A drone sprays from two nozzles held out to its sides by one cross-piece, which also keeps its landing legs from spreading. Positions are along y from the craft's centreline.

- The legs are 18 mm round tubes. The cross-piece passes in front of them and is fixed at y = ±220.25 by level M4 bolts running fore and aft.
- Nozzles point down at y = ±380. Their holders will be made to suit the cross-piece, and each is secured by a vertical M3 screw. Holder and nozzle weigh under 50 g.
- A hose bracket, also made to suit, sits at y = -130.5 with a level M3 screw.
- Hoses are tied along the top.
- In a 4 g landing the legs pull it apart with about 130 N.
- Disinfectant drips on it.
- Quantity: 20 a year.

Holders must not swivel, or the spray would tilt. Square tube prevents that by its shape, and its flat top gives the hoses somewhere to lie. I saw it from 10 x 10 x 1.5 mm 6061.

At a leg bolt 37 mm² of metal remains, so 130 N of pull makes under 4 MPa by itself. But it acts 16 mm behind the tube's axis (9 mm of leg, a 2 mm saddle washer and 5 mm of tube). That bends the tube by up to 2,080 N mm, which adds 27 MPa on the 77 mm³ section modulus left at the hole. Together they make about 30 MPa, still little for 6061-T6, which yields at about 240 MPa. A nozzle and its holder at 4 g weigh 2 N on a 160 mm overhang, which bends the tube by only about 3 MPa. Stock this small is enough.

The tube is 900 mm long, so its ends stand beyond both holders. Two 4.5 mm holes take the leg bolts and one 3.4 mm hole the bracket, all drilled fore and aft. Two vertical 3.4 mm holes fix the holders. A jig sets all five. The end edges are broken by 0.25 mm and the tube is anodised clear.

CAD program (FreeCAD, mm):

```python
"""Spray boom."""

import math
import FreeCAD as App
import Part
from FreeCAD import Vector


def tan(degrees):
    return math.tan(math.radians(degrees))


M3_CLEAR, M4_CLEAR = 3.4, 4.5
EDGE_BREAK = 0.25  # cut edges of pieces that are too long to tumble
SKID_Y = 245
FOAM_D = 26
SKID_Z = FOAM_D / 2
LEG_LEAN = 20
BOOM_W, BOOM_L, BOOM_Z = 10, 900, 81  # the spray boom also ties the legs together
BOOM_WALL = 1.5


def leg_y(z):
    return SKID_Y - (z - SKID_Z) * tan(LEG_LEAN)


SPLIT_Y = -140
TEE_BODY = 11
BRACKET_T = 8
BRACKET_Y = SPLIT_Y + (TEE_BODY + BRACKET_T) / 2
NOZZLE_Y = 380


def bar(width):
    """A square bar along y, centred on the origin."""
    return Part.makeBox(width, BOOM_L, width, Vector(-width / 2, -BOOM_L / 2, -width / 2))


def drill(diameter, y, way):
    """A cutter right through the boom at y, along way."""
    return Part.makeCylinder(diameter / 2, 2 * BOOM_W, Vector(0, y, 0) - way * BOOM_W, way)


X, Z = Vector(1, 0, 0), Vector(0, 0, 1)

boom = bar(BOOM_W).cut(bar(BOOM_W - 2 * BOOM_WALL))
end_edges = [e for e in boom.Edges if abs(e.CenterOfMass.y) > BOOM_L / 2 - 0.01]
boom = boom.makeChamfer(EDGE_BREAK, end_edges)

holes = [drill(M4_CLEAR, side * leg_y(BOOM_Z), X) for side in (1, -1)]
holes.append(drill(M3_CLEAR, BRACKET_Y, X))
holes += [drill(M3_CLEAR, side * NOZZLE_Y, Z) for side in (1, -1)]
for hole in holes:
    boom = boom.cut(hole)

result = boom
Part.show(result)
```
